Air at 0.5 MPa, at times 0.7, pushes a toothed rack to and fro to turn a robot's wrist, and a piston closes each end of the rack. It runs in a 20 mm anodised aluminium bore and fastens to the end face of the 20 mm steel rack, which has an M5 thread 8 mm deep on its axis; it must be fitted from the bore's end after the rack is in, because a seal mustn't pass the pinion's window halfway along. At the end of travel the piston must meet an 8 mm urethane stop pad on the axis, 10 mm from the rack's face. Make 1,200 a year.

Since the piston goes in last and from outside, it screws into the rack by its own M5 stub. Two 3 mm blind holes in the crown, 12 mm apart, take a pin spanner. They straddle the stop pad and don't pierce the piston, so no air gets past.

I turn it from C360 brass, which cuts freely and runs well on the anodised bore. The body is 10 mm long and 19.92 mm across, leaving 0.08 mm in the bore. One groove, 2.5 mm wide and cut 1.66 mm into the body, puts its floor 1.7 mm from the bore's wall and squeezes a 2 mm O-ring by 15%.

At 0.7 MPa the push is 0.7 × 314 = 220 N. It goes straight through the seating face into the rack, so the stub only has to hold the two together. An undercut behind its thread lets the faces close. With no room for a locknut, the thread takes medium threadlocker, so that the knocks on the stop pads don't work it loose.

The part in FreeCAD (millimetres):

```python
"""Wrist piston. One goes in from each end and screws into the rack, so that no seal passes the pinion's window."""

import math
import FreeCAD as App
import Part
from FreeCAD import Vector

LEAD_IN = 0.5
RACK_D = 20
GROOVE_W = 2.5
GROOVE_DEPTH = 1.7
RACK_PISTON_L, RACK_SEAL_Z, RACK_STUB, SPANNER_HOLES, SPANNER_PIN, SPANNER_DEPTH = 10, 4.5, 6.5, (-6, 6), 3, 2.5


def half_section(points):
    """The (radius, z) outline of a turned piece, ready to revolve about Z."""
    corners = [Vector(r, 0, z) for r, z in points]
    return Part.Face(Part.makePolygon(corners + corners[:1]))


def steps(start, *lengths, edge=LEAD_IN):
    """The (radius, z) outline of a solid shaft from its (diameter, end[, chamfer]) steps; every outer corner is chamfered."""
    points, z = [(0, start)], start
    for k, (d, end, *own) in enumerate(lengths):
        before, after = lengths[k - 1][0] if k else 0, lengths[k + 1][0] if k + 1 < len(lengths) else 0
        c = own[0] if own else edge
        a, b = (min(c, (d - other) / 2) if d - other > 0.5 else 0 for other in (before, after))
        points += [(d / 2 - a, z), (d / 2, z + a), (d / 2, end - b), (d / 2 - b, end)]
        z = end
    points.append((0, z))
    return [p for k, p in enumerate(points) if not k or math.dist(p, points[k - 1]) > 1e-6]


def land(bore, end):
    """The step of a piston that runs in the bore."""
    return bore - 0.08, end, 0.3


def seal_groove(bore, z):
    """A land and the groove after it; a 2 mm O-ring is squeezed 15%."""
    return land(bore, z - GROOVE_W / 2), (bore - 2 * GROOVE_DEPTH, z + GROOVE_W / 2)


def spanner_holes(ys, crown):
    """Blind holes for a pin spanner in a piston's crown."""
    holes = []
    tip = 0.3 * SPANNER_PIN
    for y in ys:
        hole = Part.makeCylinder(SPANNER_PIN / 2, SPANNER_DEPTH, Vector(0, y, crown - SPANNER_DEPTH))
        point = Part.makeCone(0, SPANNER_PIN / 2, tip, Vector(0, y, crown - SPANNER_DEPTH - tip))
        holes.append(hole.fuse(point))
    return holes


piston = half_section(
    steps(-RACK_STUB, (5, -1.6, 0.6), (3.8, 0), *seal_groove(RACK_D, RACK_SEAL_Z), land(RACK_D, RACK_PISTON_L))
).revolve(Vector(0, 0, 0), Vector(0, 0, 1), 360)
for hole in spanner_holes(SPANNER_HOLES, RACK_PISTON_L):
    piston = piston.cut(hole)

result = piston
Part.show(result)
```
